We need the shaft of a small outrunner motor for a drone. Heights count from the motor's mounting face, upwards to the propeller.
- Two 684 bearings (4 x 9 x 4 mm, inner ring 5.6 mm outside) at 0 to 4 and 17 to 21 mm.
- The bell's hub, bore 3.98 mm with a 0.3 mm chamfer at its lower end, from 22 to 28 mm, pressed on. An M3 grub screw points at the axis at 25.4 mm.
- A propeller adapter centres on the shaft above 28 mm: bore 4.05 mm, 2.5 mm deep.
- Below the lower bearing come a shim of 0.3 to 0.7 mm, nominally 0.5, and a DIN 6799 clip of size 3.2, 0.6 mm thick.

The rotor pulls with 13 N at 6,500 rpm, away from the base in half the motors and towards it in the rest. Landing shocks reach 55 N. Torque passes from bell to adapter directly. 4,800 a year, outdoors.

Thrust in both directions needs a stop at each end. The bearings need a hard, accurate journal, and outdoor use asks for stainless. So I turn it from 420 steel, harden it and grind the 4 mm diameter.

The shaft is 33 mm long, from -3 to 30 mm. A collar, 5.5 mm across, fills the 1 mm between upper bearing and bell. The hub is pressed home against it, which fixes the bell's height, and it runs on the bearing's inner ring only, since it is smaller than that ring's 5.6 mm.

Under the collar a groove from 20.5 to 21 mm, 3.8 mm across, lets the grinding wheel run out. Without it the wheel leaves a radius in that corner, and the bearing's ring has only about 0.1 mm of chamfer to clear it, so it may not seat flat. The ring keeps 3.5 mm of ground journal. Above the collar the hub's chamfer clears the corner.

At the other end a 3.2 mm groove, 0.65 mm wide, takes the clip 0.5 mm below the bearing. Its shoulder has 4.5 mm², so 55 N is 12 MPa.

The grub screw gets a groove all round, 3.4 mm across and 2.8 mm wide. It needs no aligning, and any burr stays below the ground surface. The top end stands 2 mm into the adapter, short of its bottom. Ends are chamfered 0.3 mm for pressing.

The part in FreeCAD (millimetres):

```python
"""Shaft."""

import FreeCAD as App
import Part
from FreeCAD import Vector

BEARING_BORE = 4
BASE_H = 21
CAP_CEILING = 22
GRUB_Z = 25.4
GRUB_SEAT_D = 3.4
GRUB_SEAT_W = 2.8
SHAFT_END, SHAFT_TOP, SHAFT_COLLAR_D = -3, 30, 5.5  # the cap is pressed home on the collar, which runs on the upper bearing
SHIM_T = 0.5
CLIP_GROOVE_D = 3.2
CLIP_GROOVE_W = 0.65
RELIEF_D, RELIEF_W = 3.8, 0.5  # the grinding wheel runs out here, under the collar
BREAK = 0.3

shaft = Part.makeCylinder(BEARING_BORE / 2, SHAFT_TOP - SHAFT_END, Vector(0, 0, SHAFT_END))
shaft = shaft.makeChamfer(BREAK, [e for e in shaft.Edges if isinstance(e.Curve, Part.Circle)])
collar = Part.makeCylinder(SHAFT_COLLAR_D / 2, CAP_CEILING - BASE_H, Vector(0, 0, BASE_H))
shaft = shaft.fuse(collar).removeSplitter()
for top, d, wide in ((-SHIM_T, CLIP_GROOVE_D, CLIP_GROOVE_W), (BASE_H, RELIEF_D, RELIEF_W), (GRUB_Z + GRUB_SEAT_W / 2, GRUB_SEAT_D, GRUB_SEAT_W)):
    base = Vector(0, 0, top - wide)
    ring = Part.makeCylinder(BEARING_BORE / 2, wide, base).cut(Part.makeCylinder(d / 2, wide, base))
    shaft = shaft.cut(ring).removeSplitter()

result = shaft
Part.show(result)
```
